The rear casters of a mobile robot sit on a hinged sub-frame, and this part is the arm on which a spring and two rubber stops act. It is carried by the rear face of a steel cross bar, which is the datum; heights are above the main frame's base plate, and the bar reaches from 0 to 50 mm. The spring's 34 mm seat stands 46 mm behind the bar at a height of 42 mm, held by an M6 screw from below. A 40 mm buffer meets the arm from above at 126 mm, with up to 1 kN at the end of the swing, and a 20 mm buffer from below at 141 mm. Caster mounts leave 140 mm of width. Yearly need: 200.

This is a short cantilever with its largest load near the tip. The upper buffer's 1 kN acts 126 mm from the bar and gives 126 N m at the root.

A 10 mm plate, 100 mm wide at the root, has 1,667 mm³ there, so the stress is 76 MPa against S235's 235. The moment falls toward the tip, so the plate tapers to 44 mm, which still covers the 40 mm buffer with at least 2 mm to spare on each side. It is 152 mm long and ends 1 mm beyond the lower buffer's far edge. The tip corners are rounded to 12 mm.

A single 6.6 mm hole, 46 mm from the root, takes the seat's screw. The flat shape is laser-cut, then tumbled to break its edges, and welded to the bar along its 100 mm edge.

CAD program (build123d, mm):

```python
"""Spring plate. The bar's rear face is y = 0, and y points to the tip; z = 0 is the plate's underside, 32 mm above the base plate."""

import math
from build123d import *

CLEAR = {3: 3.4, 4: 4.5, 5: 5.5, 6: 6.6, 8: 9, 10: 11}  # ISO 273 medium


def sin(degrees):
    return math.sin(math.radians(degrees))


def cos(degrees):
    return math.cos(math.radians(degrees))


CASTER_Y = 305
SEAT = (150, 162)
SEAT_Y = CASTER_Y - SEAT[1] / 2
SPRING_Y = 270
SPRING_PLATE = (100, 152, 10)
HIGH_BUFFER = (40, 40)


def outline(*corners):
    """A face in XY through corners (x, y) or (x, y, radius)."""
    ends, arcs = [], []
    for before, corner, after in zip((corners[-1], *corners), corners, (*corners[1:], corners[0])):
        p = Vector(*corner[:2])
        u, v = (Vector(*before[:2]) - p).normalized(), (Vector(*after[:2]) - p).normalized()
        radius, half = (corner[2] if len(corner) > 2 else 0), u.get_angle(v) / 2
        a, b = (p + w * radius * cos(half) / sin(half) for w in (u, v))
        ends.append((a, b))
        arcs.append([Edge.make_three_point_arc(a, p + (u + v).normalized() * (radius / sin(half) - radius), b)] if radius else [])
    edges = []
    for arc, (_, b), (a, _) in zip(arcs, ends, (*ends[1:], ends[0])):
        edges += arc + ([Edge.make_line(b, a)] if (a - b).length > 1e-6 else [])
    face = Face(Wire(edges))
    return face if face.normal_at().Z > 0 else -face


def symmetric(*corners):
    """The outline whose right half has these corners."""
    return outline(*corners, *[(-c[0], *c[1:]) for c in reversed(corners)])


with BuildPart() as plate:
    extrude(symmetric((SPRING_PLATE[0] / 2, 0), (HIGH_BUFFER[0] / 2 + 2, SPRING_PLATE[1], 12)), SPRING_PLATE[2])
    with Locations((0, SPRING_Y - SEAT_Y)):
        Hole(CLEAR[6] / 2)

result = plate.part
```
